Two rails inside a small pyramid-shaped wooden case take the screws of the removable bars that close its bottom. Each rail is fixed to one side wall and lies on top of the bars, which are 6 mm thick. Taking the centre of the case at the bars' top face as datum, the side wall's inner face is 52.5 mm out and leans inward 12.5°; the walls at the rail's two ends stand and lean the same way. A clockwork on a plate 75 mm wide must pass down between the two rails. The screws are 2 x 12 mm countersunk wood screws, driven from below at 46 mm out and 39.5 mm to either side of the middle. They are undone at each repair, and a foot below may push up with 50 N. The case is used indoors. The yearly need is 4,000.

Beech suits a rail that must hold small screws through repeated removal. It is sawn to one constant section, then drilled in a jig; it stays unvarnished, since it is hidden and glued.

The inner face stands 41 mm from the centre. That leaves 82 mm between the pair, 3.5 mm clear on each side of the clockwork's plate.

The outer face is sawn at 12.5° so that it beds on the wall. At 10 mm high and 96 mm long it gives about 980 mm² of glue, so 50 N is only 0.05 MPa. The ends stop 48 mm from the middle, short of the leaning end walls even at the rail's top.

Of each 12 mm screw, 6 mm reaches the rail. The pilots are 1.4 mm wide and 6.5 mm deep, so the tip never bottoms and 3.5 mm of wood is left above.

The model, in CadQuery:

```python
"""Batten."""

from math import cos, radians, tan
import cadquery as cq

LEAN = 12.5
BASE = 60
FOOT = 11
WALL = 6
SLAT_T = 6
BATTEN_Y, BATTEN_H, BATTEN_HALF, SLAT_SCREW_X, SLAT_SCREW_Y = 41, 10, 48, 39.5, 46  # the slats unscrew to let the movement out
COS = cos(radians(LEAN))
TAN = tan(radians(LEAN))


def half(z, depth=0):
    """Half the case's width at height z, at a depth under its faces."""
    return BASE - (z - FOOT) * TAN - depth / COS


SLAT_SCREWS = [(x * SLAT_SCREW_X, y * SLAT_SCREW_Y) for x in (-1, 1) for y in (-1, 1)]


def batten_section():
    return [(BATTEN_Y, 0), *[(half(FOOT + SLAT_T + z, WALL), z) for z in (0, BATTEN_H)], (BATTEN_Y, BATTEN_H)]


screw_holes = (
    cq.Workplane("XY")
    .pushPoints([(x, y) for x, y in SLAT_SCREWS if y > 0])
    .circle(0.7)
    .extrude(6.5)
)

batten = (
    cq.Workplane("YZ")
    .polyline(batten_section())
    .close()
    .extrude(BATTEN_HALF, both=True)
    .cut(screw_holes)
)

result = batten
```
